- Keeps slurry in a robot's tank while the rear hatch is shut.
- Datum: the tank's centreline and its floor at the outlet.
- Outlet in the flat rear wall: 938 mm wide, from the floor up to 103 mm, corners rounded 10 mm.
- Hatch: a flat plate, 1,016 mm wide. Its flat face runs from 14 mm below the floor to 120 mm above it; below that it bends away. Shut, it stands 4 mm from the wall.
- The hatch swings open by 60° about a level pin 150 mm above the floor and 45 mm behind the wall.
- Slurry stands up to 340 mm above the floor, about 0.04 bar.
- Both steel faces are galvanised and not machined.
- Straw and sand pass over the sill at each emptying.
- 50 a year, plus spares for the farmer to change.

At 0.04 bar the seal needs little pressure, but it must follow two rough galvanised faces. That calls for thick, soft material: closed-cell nitrile sponge, 6 mm thick, squeezed to 4 mm, which is 33%. Closed cells take up no slurry.

It is one frame cut from sheet, so there are no joints at the corners. The frame measures 972 × 131 mm outside and is glued to the hatch. There it lifts clear of the sill when the load runs out.

The inner edge stands 2 mm inside the outlet all round, so no bare ledge is left to collect sand between seal and opening. On the wall it covers 17 mm at the sides, 15 mm at the top and 13 mm at the bottom. The bottom is narrowest because the hatch's flat face ends 14 mm below the floor, and the foam must stop before the bend.

CAD program (CadQuery, mm):

```python
"""Hatch seal.

x runs across from the tank's centreline, y up from the ground, 102 mm below the tank's floor at the outlet, and z from the hatch's face toward the wall.
"""

import cadquery as cq

TANK_X = 470
FLOOR_Z1 = 102
HATCH_Z1 = 222
OUTLET_Z = 205
SEAL_T = 6


def plate(x, y0, y1, r):
    """A plate of the seal's thickness, symmetric about x = 0, with rounded corners."""
    return (
        cq.Workplane("XY", origin=(0, (y0 + y1) / 2, 0))
        .rect(2 * x, y1 - y0)
        .extrude(SEAL_T)
        .edges("|Z")
        .fillet(r)
    )


seal = plate(TANK_X + 16, FLOOR_Z1 - 13, HATCH_Z1 - 2, 5).cut(
    plate(TANK_X - 3, FLOOR_Z1 + 2, OUTLET_Z - 2, 8)
)

result = seal
```
